- Joins three rods of a guided air cylinder and carries the customer's tooling, which is changed often.
- Datum: centre of the tool face; depths run back from it.
- Guide rods: 8 mm, at x = ±20.5, ends at 6.5 mm depth, tapped M4, tightened to 3 N m.
- Piston rod: 5.6 mm end at x = 0, depth 8 mm, tapped M3.
- The rods' spacing varies slightly, and they must not be forced.
- Two 13 mm bushings around the guide rods reach up to 9 mm depth when retracted. The end cushions may give 0.8 mm more.
- Housing face at 13 mm depth.
- Tooling: four M4 threads on 51 × 20 mm; two 5 mm H7 centring sleeves 21 mm apart. No screw head may stand out.
- Loads: 22 N centred 25 mm ahead, or 0.53 N m of twist; about 350 N from the piston rod at a stop.
- 3,000 a year.

Often-changed tooling wears threads, so the plate is steel S235, with the M4 threads running through its full 10 mm. It is milled from bright flat bar, from both sides, and zinc plated. At 58 × 26 mm it just surrounds the tooling pattern.

Each rod enters a socket with 0.2 mm of play and butts on its floor. The rods settle where they like, and the screws then clamp them end-on. The heads lie sunk in the tool face. That leaves 2.1 mm of steel under each M4 head and 4.6 mm under the M3.

Around the guide rods, 14 mm reliefs go 2.5 mm deep into the back. The bushings then stay 1.5 mm away, nearly twice what the cushions give, so the plate never hits them.

The sleeve recesses are 1.2 mm deep, with a 4.8 mm pilot below as room for the reamer.

The part in FreeCAD (millimetres):

```python
"""Yoke plate. Origin: in the middle of the tool face, which looks up."""

import FreeCAD as App
import Part
from FreeCAD import Vector

CORNER = 1
GUIDE_X = 20.5
THREADS = {3: (0.5, 2.5, 3.2), 4: (0.7, 3.3, 4.4), 5: (0.8, 4.2, 5.5)}
FACE_THREAD, FACE_X, FACE_Z = 4, 25.5, 10
CENTRING_X, CENTRING_D, CENTRING_DEPTH = 10.5, 5, 1.2  # for centring sleeves ZBH-5
CENTRING_MOUTH = 5.4  # on the yoke
CENTRING_PILOT, CENTRING_FLOOR = 4.8, 1.7  # room under the reamer; the sleeve seats on the step
GUIDE_D = 8
GUIDE_SCREW = 4
YOKE_W = 58
YOKE_H = 26
YOKE_T = 10
YOKE_SOCKET, YOKE_SOCKET_PLAY, YOKE_CHAMFER = 2, 0.2, 0.3  # the rods find their places before they are tightened
YOKE_RELIEF_D, YOKE_RELIEF, GUIDE_SOCKET = 14, 2.5, 3.5  # the yoke stays 1.5 off the bushings, nearly twice the cushion's travel
SCREW_SEATS = {3: (3.4, 6, 3.4), 4: (4.5, 7.5, 4.4)}  # ISO 4762: hole, counterbore, its depth
ROD_SCREW = 3
NOSE_D = 5.6
YOKE_HOLES = [(x, z) for x in (-FACE_X, FACE_X) for z in (-FACE_Z, FACE_Z)]
YOKE_RODS = [(-GUIDE_X, GUIDE_D, GUIDE_SCREW, YOKE_RELIEF, GUIDE_SOCKET), (0, NOSE_D, ROD_SCREW, 0, YOKE_SOCKET),
             (GUIDE_X, GUIDE_D, GUIDE_SCREW, YOKE_RELIEF, GUIDE_SOCKET)]


def half_section(points):
    """The half section of a round feature, from (diameter, z) corners."""
    corners = [Vector(d / 2, 0, z) for d, z in points]
    return Part.Face(Part.makePolygon([*corners, corners[0]]))


def round_hole(steps):
    """The room of a hole that runs from z = 0 down through (diameter, depth) corners."""
    corners = [(0, 0), *((d, -depth) for d, depth in steps), (0, -steps[-1][1])]
    return half_section(corners).revolve(Vector(0, 0, 0), Vector(0, 0, 1), 360)


def recess(d, mouth, depth):
    """A flat-floored hole with a chamfered mouth."""
    return round_hole([(mouth, 0), (d, (mouth - d) / 2), (d, depth)])


yoke = Part.makeBox(YOKE_W, YOKE_H, YOKE_T, Vector(-YOKE_W / 2, -YOKE_H / 2, -YOKE_T))
yoke = yoke.makeChamfer(CORNER, [e for e in yoke.Edges if e.BoundBox.ZLength > YOKE_T / 2])

# A sunk screw and a socket for each rod
for x, rod, screw, rim, floor in YOKE_RODS:
    hole, cbore, depth = SCREW_SEATS[screw]
    socket = rod + YOKE_SOCKET_PLAY
    room = round_hole([(cbore + 2 * YOKE_CHAMFER, 0), (cbore, YOKE_CHAMFER), (cbore, depth), (hole, depth),
                       (hole, YOKE_T - floor), (socket, YOKE_T - floor), (socket, YOKE_T - rim - YOKE_CHAMFER),
                       (socket + 2 * YOKE_CHAMFER, YOKE_T - rim)])
    yoke = yoke.cut(room.translated(Vector(x, 0, 0)))

# Reliefs for the ends of the bushings
relief = recess(YOKE_RELIEF_D, YOKE_RELIEF_D + 2 * YOKE_CHAMFER, YOKE_RELIEF)
relief.rotate(Vector(0, 0, 0), Vector(1, 0, 0), 180)
for x in (-GUIDE_X, GUIDE_X):
    yoke = yoke.cut(relief.translated(Vector(x, 0, -YOKE_T)))

# Threads and centring recesses for the tooling
thread = recess(FACE_THREAD, THREADS[FACE_THREAD][2], YOKE_T)
for x, z in YOKE_HOLES:
    yoke = yoke.cut(thread.translated(Vector(x, z, 0)))
centring = round_hole([(CENTRING_MOUTH, 0), (CENTRING_D, (CENTRING_MOUTH - CENTRING_D) / 2),
                       (CENTRING_D, CENTRING_DEPTH), (CENTRING_PILOT, CENTRING_DEPTH),
                       (CENTRING_PILOT, CENTRING_FLOOR)])
for x in (-CENTRING_X, CENTRING_X):
    yoke = yoke.cut(centring.translated(Vector(x, 0, 0)))

result = yoke.removeSplitter()
Part.show(result)
```
